Design the pipe that feeds and carries five floor-spray nozzles across the back of a corridor robot. Five a year.

From the middle of its length, nozzles sit at 0, 110 and 220 mm to both sides and aim aft and 45 degrees down. The feed enters from the front, 20 mm to the right. Nozzles and feed fitting have M5 studs 4 mm long and seal with an O-ring under a shoulder, 8 mm across on the nozzles and 9 mm on the fitting. Two clamps, each 16 mm wide, hold the pipe at 80 mm left and right. The whole must stay under 560 mm long.

The liquid is water with a neutral disinfectant, at 3 bar and at most 4.5. Pupils lean on it: take 100 N down at 249 mm from the middle.

Two things decide the section: the M5 threads need wall to hold in, and the end must carry a lean. I take aluminium tube 16 mm outside with a 6 mm bore.

An O-ring can't seal on a round pipe, so each port gets a milled flat, 6.8 mm from the axis and 12 mm long. The flat is 8.4 mm wide, enough for an O-ring round an M5 stud, and leaves 3.8 mm of wall: nearly five turns of thread.

The lean is worst at the port 110 mm out. There 100 N × 139 mm over about 300 mm³ gives 46 MPa, against about 170 for yield. Pressure adds next to nothing.

The tube is sawn to 518 mm, with open ends to be plugged. Flats and threads are cut on the mill. It is painted outside and left bare in the bore, so the bar is for neutral liquids only.

The model, in CadQuery:

```python
"""Spray bar."""

from math import cos, radians, sin
import cadquery as cq

FORE = (0, -1, 0)
LEFT = (1, 0, 0)
BAR_D = 16
BAR_BORE = 6
BAR_L = 518
NOZZLES = 5
NOZZLE_PITCH = 110
INLET_X = -20
SPRAY_TILT = 45
SPRAY_WAY = (0, cos(radians(SPRAY_TILT)), -sin(radians(SPRAY_TILT)))
PORT_SEAT, PORT_FLAT = 6.8, 12  # a flat for each fitting's O-ring, from the bar's axis and along it
NOZZLE_X = [(k - NOZZLES // 2) * NOZZLE_PITCH for k in range(NOZZLES)]

bar = cq.Workplane("YZ").circle(BAR_D / 2).circle(BAR_BORE / 2).extrude(BAR_L / 2, both=True)

ports = [(x, cq.Vector(SPRAY_WAY)) for x in NOZZLE_X] + [(INLET_X, cq.Vector(FORE))]
for x, way in ports:
    seat = cq.Plane(origin=cq.Vector(x, 0, 0) + way * PORT_SEAT, xDir=LEFT, normal=way)
    bar = bar.cut(cq.Workplane(seat).box(PORT_FLAT, BAR_D, BAR_D, centered=(True, True, False)))
    bar = bar.cut(cq.Workplane(seat).circle(2.5).extrude(-PORT_SEAT))  # M5 ports

result = bar
```
